A camera ball of about 0.2 kg tilts between two side plates; you design the plate, 200 a year. The same plate should serve left and right. Datum: the ball's centre, "out" along the tilt axis.

- Ball: flat side 22.5 mm out. A 4 mm nub on it, of sintered nylon like the ball, 22 mm from the axis, reaches 24.8 mm out. It swings 60° either way from straight up, and the plate must stop it just beyond.
- Bearing 688 (8 × 16 × 5), inner face 24.3 mm out on the motor's side, where it is bonded in; on the encoder's side 24.8 mm out, where it must slide.
- Motor stator or encoder, 25 mm across, from 30 to 35.5 mm out; its leads leave upward.
- Head block: face 23.5 mm out, from 44 to 65 mm up. M3-size screws at ±19, 50 up; 2 mm dowels at ±12, 59.5 up. Leads enter it 53 mm up.
- Cover on the plate's outer face: M2 screws at ±20, 60 up and 8 down. Inside, it leaves room to 38.8 mm from the centre.

The motor's peak is 0.1 N m. The stop must also hold when a hand turns the ball, or the leads are twisted off. Outdoor use, under the cover.

Bearing and motor must share one axis, so I mill the plate from 6061 bar with all its bores in one set-up. Paint protects it; the bores, dowel holes and threads are masked, as a coat of 0.05 mm would close the bearing seat to 15.92 mm.

The plate is 2.5 mm thick. A 28 mm boss rises to 35.5 mm out; its corner is 38.2 mm from the centre and clears the cover. In it lie a 16.02 mm bearing seat with a 1 mm shoulder and a 25.05 mm bore for stator or encoder. A 6.4 mm notch lets their leads out upward, and a 12 mm hole passes them into the head.

The stop is a curved groove in the inner face, 4.8 mm wide and 1.8 mm deep. Its ends catch the nub about 2° beyond the range. At 0.1 N m the nub presses with only 4.5 N. A hand is the harder case: 50 N at 40 mm from the axis is 2 N m, or 91 N on the groove's end. Over the 4 × 1.3 mm where the nub bears, that is about 17 MPa, and 6061-T6 yields at about 275 MPa. The nylon nub is the weaker half: if one nub takes all 91 N, 1.65 mm from its root, it bends to about 24 MPa, and sintered nylon breaks at about 45 MPa. The groove is symmetrical about the vertical, so one plate serves both sides.

Two pockets in the outer face, 1.7 mm deep, save weight and leave 0.8 mm. They lie clear of the groove behind.

The model, in build123d:

```python
"""Yoke plate."""

from build123d import *

M3_CLEAR = 3.4
LEAD_IN = 0.5
BONDED = 0.05
PIN_D = 2
YOKE_IN, YOKE_T, YOKE_R, YOKE_BOSS_D, YOKE_BOSS_END = 23.5, 2.5, 31, 28, 35.5
HEAD_Z = (44, 65)
YOKE_SCREWS = [(-19, 50), (19, 50)]
CHEEK_SCREWS = [(-20, 60), (20, 60), (-20, -8), (20, -8)]
YOKE_DOWELS = [(-12, 59.5), (12, 59.5)]
TILT_BEARING, TILT_BEARING_X = (8, 16, 5, 10.6), 24.3  # 688
TILT_SEAT = 16.02
TILT_STATOR_D = 25
TILT_STATOR_X = 30
YOKE_WINDOW = (53, 12)  # height, diameter
YOKE_POCKET, YOKE_POCKET_AT, YOKE_POCKET_H = (54, 18), 35.5, 1.7  # size, height over the axis, depth
YOKE_ARC_R, YOKE_ARC_W, YOKE_ARC = 22, 12, 84  # a second, curved pocket under the boss
YOKE_NOTCH = 6.4
SMALL_LEAD_IN = 0.3
SHOULDER = 1
TILT_RANGE = (-30, 90)
TILT_STOP_R = 22
TILT_GROOVE_W = 4.8
TILT_GROOVE_H = 1.8
LOW = (Align.CENTER, Align.CENTER, Align.MIN)
CUT = Mode.SUBTRACT


def block(x, y, z, mode=Mode.ADD):
    """A box between three pairs of coordinates."""
    with Locations((min(x), min(y), min(z))):
        Box(*(abs(b - a) for a, b in (x, y, z)), align=Align.MIN, mode=mode)


def posts(d, z, at=((0, 0),), mode=Mode.ADD):
    """Cylinders between two heights."""
    with Locations(*[(*p, min(z)) for p in at]):
        Cylinder(d / 2, abs(z[1] - z[0]), align=LOW, mode=mode)


def holes(d, z, at=((0, 0),)):
    posts(d, z, at, CUT)


def lead_in(d, z, way, at=((0, 0),), size=LEAD_IN):
    """The chamfer at the mouth of a bore that opens upward (way 1) or downward (way -1)."""
    radii = (d / 2, d / 2 + size)[::way]
    with Locations(*[(*p, z - way * size / 2) for p in at]):
        Cone(*radii, size, mode=CUT)


def yoke_plan():
    """In the plate's own frame y is up and z points outward along the tilt axis."""
    with BuildSketch() as plan:
        Circle(YOKE_R)
        Rectangle(2 * YOKE_R, HEAD_Z[1], align=(Align.CENTER, Align.MIN))
    return plan.sketch


def stop_groove():
    sweep = TILT_RANGE[1] - TILT_RANGE[0] + 2
    with BuildLine() as middle:
        CenterArc((0, 0), TILT_STOP_R, 90 - sweep / 2, sweep)
    with BuildSketch() as groove:  # its ends stop the ball
        SlotArc(middle.edge(), TILT_GROOVE_W)
    return groove.sketch


def yoke_pockets():
    with BuildLine() as middle:
        CenterArc((0, 0), YOKE_ARC_R, 270 - YOKE_ARC / 2, YOKE_ARC)
    with BuildSketch() as pockets:  # under the cover
        SlotArc(middle.edge(), YOKE_ARC_W)
        with Locations((0, YOKE_POCKET_AT)):
            RectangleRounded(*YOKE_POCKET, 5)
    return pockets.sketch


with BuildPart() as plate:
    extrude(Plane.XY.offset(YOKE_IN) * yoke_plan(), YOKE_T)
    posts(YOKE_BOSS_D, (YOKE_IN, YOKE_BOSS_END))
    everything = (YOKE_IN, YOKE_BOSS_END)
    holes(TILT_BEARING[1] - 2 * SHOULDER, everything)
    holes(TILT_SEAT, (TILT_BEARING_X, YOKE_BOSS_END))
    lead_in(TILT_SEAT, TILT_STATOR_X, 1, size=SMALL_LEAD_IN)
    holes(TILT_STATOR_D + BONDED, (TILT_STATOR_X, YOKE_BOSS_END))
    lead_in(TILT_STATOR_D + BONDED, YOKE_BOSS_END, 1, size=SMALL_LEAD_IN)
    block((-YOKE_NOTCH / 2, YOKE_NOTCH / 2), (0, YOKE_BOSS_D), (TILT_STATOR_X, YOKE_BOSS_END), CUT)  # way of the leads
    holes(YOKE_WINDOW[1], everything, [(0, YOKE_WINDOW[0])])
    holes(M3_CLEAR, everything, YOKE_SCREWS)
    holes(2, everything, CHEEK_SCREWS)
    holes(PIN_D, everything, YOKE_DOWELS)
    extrude(Plane.XY.offset(YOKE_IN + YOKE_T) * yoke_pockets(), YOKE_POCKET_H, dir=(0, 0, -1), mode=CUT)
    extrude(Plane.XY.offset(YOKE_IN) * stop_groove(), TILT_GROOVE_H, dir=(0, 0, 1), mode=CUT)

result = plate.part
```
